Two inductive switches report whether a clamp is open or closed. They need a target that travels with the piston rod; 400 a year.

Datum: the floor of a groove across the fork head's end face, where the rod screws in, and the rod axis.
- Fixing: clamped between that floor and the rod's shoulder. The groove is 15.2 mm wide and 0.8 mm deep. The rod has a 10 mm centring collar, 1 mm long.
- Rod: 16 mm diameter, running back from the face.
- Switches: faces 15 mm from the axis, range 2.5 mm. They trip when an edge of the target passes their middle.
- Closed: the switch stands 52 mm behind the groove's floor and must trip 0.5 mm before the stroke ends.
- Open: the second switch, 63.3 mm further forward, must see the target after 62 mm of travel, and not when closed.
- Room: 9 mm to either side of the axis, across the switches' direction.

Only a short piece of steel may come within the switches' range, and it must sit about 50 mm behind its fixing. A strip of 1 mm DC01 does this, laser cut, bent three times and zinc plated.

The foot has a 10.2 mm hole for the rod's collar. The strip is 15 mm wide, so the groove keeps it from turning. Being 1 mm thick in a 0.8 mm groove, it is still clamped by the rod. The long leg runs 1 mm clear of the rod, 5 mm from the switches, where they do not see it. Two 45° bends then lift a 6 mm pad to 1.2 mm from the switches. The pad ends 52.5 mm behind the groove's floor, which gives the 0.5 mm lead at closed.

The part in OpenSCAD (millimetres):

```openscad
// Switch flag. Its foot lies between rod and fork head; the raised pad damps the switches.

$fn = 96;
eps = 0.01;

CLEAR_10 = 10.2;
NECK_W = 17;
FLAG_T = 1;
FLAG_W = 15;
FLAG_Y = 9;
PAD_Y = 12.8;
PAD_X = 49.5;
PAD_L = 6;

rise = PAD_Y - FLAG_Y;
kink = FLAG_T * tan(22.5);
pad = PAD_X - PAD_L / 2;
end = PAD_X + PAD_L / 2;
inside = FLAG_T;
outside = 2 * FLAG_T;

function xy(c) = [c[0], c[1]];
function unit(v) = v / norm(v);

// The arc of radius r that rounds corner p between its neighbours a and b.
function arc(a, p, b, r) =
    let (
        u = unit(a - p),
        v = unit(b - p),
        half = acos(u * v) / 2,
        centre = p + unit(u + v) * r / sin(half),
        start = p + u * r / tan(half) - centre,
        from = atan2(start[1], start[0]),
        sweep = sign(cross(-u, v)) * (180 - 2 * half),
        steps = ceil($fn * abs(sweep) / 360)
    )
    [for (i = [0 : steps])
        let (t = from + sweep * i / steps)
        centre + r * [cos(t), sin(t)]];

// A polygon; a third number rounds that corner.
module outline(corners) {
    n = len(corners);
    polygon([
        for (i = [0 : n - 1])
            let (c = corners[i])
            each len(c) > 2
                ? arc(xy(corners[(i + n - 1) % n]), xy(c), xy(corners[(i + 1) % n]), c[2])
                : [c]
    ]);
}

difference() {
    linear_extrude(height = FLAG_W, center = true)
        outline([
            [FLAG_T, -NECK_W / 2],
            [FLAG_T, FLAG_Y, inside],
            [pad - rise + kink, FLAG_Y, outside],
            [pad + kink, PAD_Y, inside],
            [end, PAD_Y],
            [end, PAD_Y + FLAG_T],
            [pad, PAD_Y + FLAG_T, outside],
            [pad - rise, FLAG_Y + FLAG_T, inside],
            [0, FLAG_Y + FLAG_T, outside],
            [0, -NECK_W / 2]
        ]);
    translate([-eps, 0, 0])
        rotate([0, 90, 0])
            cylinder(h = 2 * FLAG_T + eps, r = CLEAR_10 / 2);
}
```
